- Keeps water and dust out of a wiper gearbox, between its cast housing and a clipped-on plastic cover.
- Housing rim, seen from above, with the wheel's axis as zero: its outline is a taut line round four circles, at (0, 0) of radius 30.5 and at (41.5, -24.5), (41.5, 40) and (6, 40) of radius 6. The flat land runs from 0.2 to 2.5 mm inside that line.
- A locating lip on the cover starts 2.8 mm inside the line.
- Gap between rim and cover: 1.7 mm, which varies as the moulded cover warps.
- The cover's five clips can only press lightly.
- Grease inside, splash outside, -30 to 80 C.
- 200,000 a year.

Light clips and an uneven gap call for something much softer than solid rubber. Closed-cell polyurethane foam, 2.5 mm thick, is squeezed to 1.7 mm, by 32 percent. It can follow a warped cover without pushing the clips off, and closed cells don't soak up water.

The ring follows the rim's outline 0.2 mm inside its edge and is 2.5 mm wide all round. That covers the whole land and leaves 0.1 mm to the cover's lip, which centres it, so it needs no pegs or glue.

It is flat and of one width, so a steel-rule die cuts it from sheet in one stroke.

The model, in FreeCAD:

```python
"""Gasket."""

import math

import FreeCAD as App
import Part
from FreeCAD import Vector

CUP_R = 30.5
CUP_WALL = 2.5
CUP = [(0, 0, CUP_R), (41.5, -24.5, 6), (41.5, 40, 6), (6, 40, 6)]
GASKET_T = 2.5


def belt(circles, grow=0):
    """The outline of a taut line round circles (x, y, r), anticlockwise; a negative r is a hollow corner."""
    wheels = [(Vector(x, y, 0), r + grow) for x, y, r in circles]
    following = wheels[1:] + wheels[:1]
    runs = []
    for (a, ra), (b, rb) in zip(wheels, following):
        d = b - a
        out = math.atan2(d.y, d.x) - math.acos((ra - rb) / d.Length)
        normal = Vector(math.cos(out), math.sin(out), 0)
        runs.append((a + normal * ra, b + normal * rb))
    edges = []
    for (p, q), (start, _), (centre, r) in zip(runs, runs[1:] + runs[:1], following):
        middle = centre + (q + start - centre * 2).normalize() * abs(r)
        edges.append(Part.LineSegment(p, q).toShape())
        edges.append(Part.Arc(q, middle, start).toShape())
    return Part.Face(Part.Wire(edges))


gasket = belt(CUP, -0.2).extrude(Vector(0, 0, GASKET_T)).cut(
    belt(CUP, -CUP_WALL - 0.2).extrude(Vector(0, 0, GASKET_T))
)

result = gasket
Part.show(result)
```
